In the greased gear case of a small robot's wheel drive, this part takes the motion from the motor's pinion and passes it on, slower, to the next wheel. It turns freely on a fixed steel pin of 2 mm. Heights are from the case floor. The nylon motor pinion has 12 teeth, profile shift +0.35, from 0.2 to 3.2 mm. The nylon wheel that it drives has 44 teeth, shift -0.35, from 2.4 to 4.2 mm, with a hub of 4.6 mm below. Both their axes lie 14 mm from the pin, on opposite sides, and all teeth are module 0.5 at 20°. Another gear begins on the same pin at 4.6 mm. The motor gives up to 1.7 mN m at no more than 14,000 rpm. 100,000 a year, two in each robot.

The distances and the neighbours' teeth call for a wheel of 44 and a pinion of 12, moulded as one piece so that nothing has to be pressed together. Acetal slides well on the steel pin and meets nylon on both sides.

The wheel is only 1.5 mm thick, from 0.3 to 1.8 mm. That leaves 0.6 mm under the next wheel, which overlaps it, and the teeth clear that wheel's hub by nearly 0.4 mm. Its load is light, 0.6 N.

The pinion goes on to 4.5 mm and covers the driven wheel's full width. It pushes with 1.7 mN m × 3.67 / 3 mm = 2.1 N.

The bore has 0.15 mm of play on the pin. A low hub, 4.6 mm across and 0.2 mm high, rubs on the case floor in place of the whole wheel, which would cost torque at 3,800 rpm.

The part in CadQuery (millimetres):

```python
"""First gear. The case floor lies at z = 29.5."""

import math
import cadquery as cq

MODULE, PINION_TEETH, GEAR_TEETH, SHIFT, BACKLASH = 0.5, 12, 44, 0.35, 0.1
LAY_PIN = (2, 15.8)
GEAR_PLAY = 0.15
FIRST_GEAR = (29.6, 29.8, 31.3, 34)


def gear_outline(teeth):
    """Involute teeth of 20 degrees. A pinion has a tooth on +x, a wheel a gap."""
    shift, phase = (SHIFT, 0) if teeth == PINION_TEETH else (-SHIFT, 0.5)
    pressure, pitch = math.radians(20), MODULE * teeth / 2
    base, tip, root = pitch * math.cos(pressure), pitch + MODULE * (1 + shift), pitch - MODULE * (1.25 - shift)
    involute = lambda a: math.tan(a) - a
    half = (MODULE * (math.pi / 2 + 2 * shift * math.tan(pressure)) - BACKLASH / 2) / (2 * pitch) + involute(pressure)
    step, middle = 2 * math.pi / teeth, (base + tip) / 2

    def point(k, r, flank):
        a = (k + phase) * step + flank * (half - involute(math.acos(min(base / r, 1))))
        return r * math.cos(a), r * math.sin(a)

    outline = cq.Workplane("XY").moveTo(*point(0, root, -1))
    for k in range(teeth):
        outline = (
            outline.lineTo(*point(k, base, -1))
            .threePointArc(point(k, middle, -1), point(k, tip, -1))
            .lineTo(*point(k, tip, 1))
            .threePointArc(point(k, middle, 1), point(k, base, 1))
            .lineTo(*point(k, root, 1))
        )
        if k < teeth - 1:
            outline = outline.lineTo(*point(k + 1, root, -1))
    return outline.close()


levels = FIRST_GEAR
shaft = LAY_PIN[0]

start, wheel, pinion, end = levels
gear = (
    cq.Workplane("XY", origin=(0, 0, start))
    .circle(4.6 / 2)
    .extrude(wheel - start)
    .union(gear_outline(GEAR_TEETH).extrude(pinion - wheel).translate((0, 0, wheel)))
    .union(gear_outline(PINION_TEETH).extrude(end - pinion).translate((0, 0, pinion)))
    .faces(">Z")
    .workplane(origin=(0, 0, end))
    .hole(shaft + GEAR_PLAY)
    .faces("<Z")
    .edges(cq.selectors.RadiusNthSelector(0))
    .chamfer(0.2)
)

result = gear
```
